Behind the weighing chamber of our balance sits the main board. Design the enclosure round it, which is also the chamber's rear wall. Dimensions in mm: x from centre, y from the balance's front, z from the deck.

- Deck: screw holes at (±65, 277). An earthing leaf is clamped at the left one and needs bare metal.
- Chamber floor plate: ends at y 267.5.
- Door glass: inner faces at x ±93.3. The doors' knobs stop against this part.
- Board posts: begin at y 288.
- Two uprights: centred on x ±73.5, rear faces at y 361.5, M3 threads at x ±79, z 67 and 233.
- Rear: a port panel, 150.6 wide at the deck and 146.6 at z 54.5, with a removable cover above it, screwed to the same uprights.
- Roof: its ribs end at z 243.
- Static eliminator, fitted later: opening 109 x 34 at z 93.5, closed meanwhile by a bonded 121 x 46 plate.

3,000 a year.

At 3,000 a year this is a job for sheet metal without tools of its own: 1.5 mm DC01 steel, laser cut, bent and powder coated.

One sheet makes the front, both sides and two rear flanges, with four bends. It is 184 mm wide, which leaves 1.3 mm to the door glass on each side. The flanges end at x = ±73.5 mm, the middle of the uprights, so each upright holds the tower with one half and the removable cover with the other. Lower down, the flanges are trimmed to follow the port panel with a 0.2 mm gap.

A fifth bend turns a foot, 144 mm wide, rearward from the front wall. Its screws are then outside the chamber, and it ends 5 mm short of the board's posts. Screw holes are 3.8 mm, to take up error in the bends.

The coating is masked under the foot and at the screw seats, so that the tower can be earthed. The eliminator's opening leaves its cover plate 6 mm of lap all round for adhesive.

The model, in CadQuery:

```python
"""Tower. Here z is measured from the bench, 84 mm below the deck."""

import cadquery as cq

SIDES = (-1, 1)
M3_LOOSE = 3.8
DECK_Z = 84
DECK_REAR = 364.5
SKIN, TOWER_W, TOWER_Y, TOWER_REAR, TOWER_TOP, TOWER_R = 1.5, 184, 268, 363, 327, 8
COVER_W = 147
PANEL_FOOT_W = 151
PANEL_TOP = 138.5
SEAM_GAP = 0.2
REAR_SCREW_Z, REAR_SCREW_DX, NICK_X, NICK = (151, 317), 5.5, 82.5, (2, 2.5)
FLANGE_W, FLANGE_L, FLANGE_RELIEF, FLANGE_SCREWS = 144, 15, 4, [(s * 65, 277) for s in SIDES]  # the tower's front foot
PLATE_W = 121
PLATE_H = 46
PLATE_Z = 177.5
PLATE_LAP = 6

BACK = cq.Plane(origin=(0, DECK_REAR, 0), xDir=(1, 0, 0), normal=(0, -1, 0))  # the panel's outer face: x across, y up


def panel_outline(grow=0):
    foot, top = PANEL_FOOT_W / 2 - SEAM_GAP + grow, COVER_W / 2 - SEAM_GAP + grow
    return [(-foot, DECK_Z), (foot, DECK_Z), (top, PANEL_TOP + grow), (-top, PANEL_TOP + grow)]


# the bent skin, open at the top, the bottom and the rear
tower = (
    cq.Workplane("XY", origin=(0, (TOWER_Y + TOWER_REAR) / 2, DECK_Z))
    .rect(TOWER_W, TOWER_REAR - TOWER_Y)
    .extrude(TOWER_TOP - DECK_Z)
    .edges("|Z")
    .fillet(TOWER_R)
    .faces("|Z")
    .shell(-SKIN)
)
opening = (
    cq.Workplane(BACK)
    .center(0, (DECK_Z + TOWER_TOP) / 2)
    .rect(COVER_W, TOWER_TOP - DECK_Z)
    .extrude(5)
)
panel = cq.Workplane(BACK).polyline(panel_outline(SEAM_GAP)).close().extrude(5)
rear_screws = (
    cq.Workplane(BACK)
    .pushPoints([(s * (COVER_W / 2 + REAR_SCREW_DX), z) for s in SIDES for z in REAR_SCREW_Z])
    .circle(M3_LOOSE / 2)
    .extrude(5)
)
nicks = (
    cq.Workplane(BACK)
    .pushPoints([(s * NICK_X, z) for s in SIDES for z in (DECK_Z, TOWER_TOP)])
    .rect(NICK[0], 2 * NICK[1])
    .extrude(5)
)
tower = tower.cut(opening).cut(panel).cut(rear_screws).cut(nicks)

# the front foot, bent inwards between two reliefs
relief = cq.Workplane("XY", origin=(0, TOWER_Y, DECK_Z)).box(
    FLANGE_W + 2 * SKIN, SKIN, FLANGE_RELIEF, centered=(True, False, False)
)
flange = (
    cq.Workplane("YZ", origin=(0, TOWER_Y, DECK_Z))
    .moveTo(0, FLANGE_RELIEF)
    .lineTo(0, 2 * SKIN)
    .tangentArcPoint((2 * SKIN, 0), relative=False)
    .lineTo(FLANGE_L, 0)
    .lineTo(FLANGE_L, SKIN)
    .lineTo(2 * SKIN, SKIN)
    .tangentArcPoint((SKIN, 2 * SKIN), relative=False)
    .lineTo(SKIN, FLANGE_RELIEF)
    .close()
    .extrude(FLANGE_W / 2, both=True)
)
flange_screws = (
    cq.Workplane("XY", origin=(0, 0, DECK_Z))
    .pushPoints(FLANGE_SCREWS)
    .circle(M3_LOOSE / 2)
    .extrude(SKIN)
)
tower = tower.cut(relief).union(flange).cut(flange_screws)

# seat of the optional ioniser
seat = (
    cq.Workplane("XY", origin=(0, TOWER_Y + SKIN / 2, PLATE_Z))
    .box(PLATE_W - 2 * PLATE_LAP, SKIN, PLATE_H - 2 * PLATE_LAP)
    .edges("|Y")
    .fillet(3)
)

result = tower.cut(seat)
```
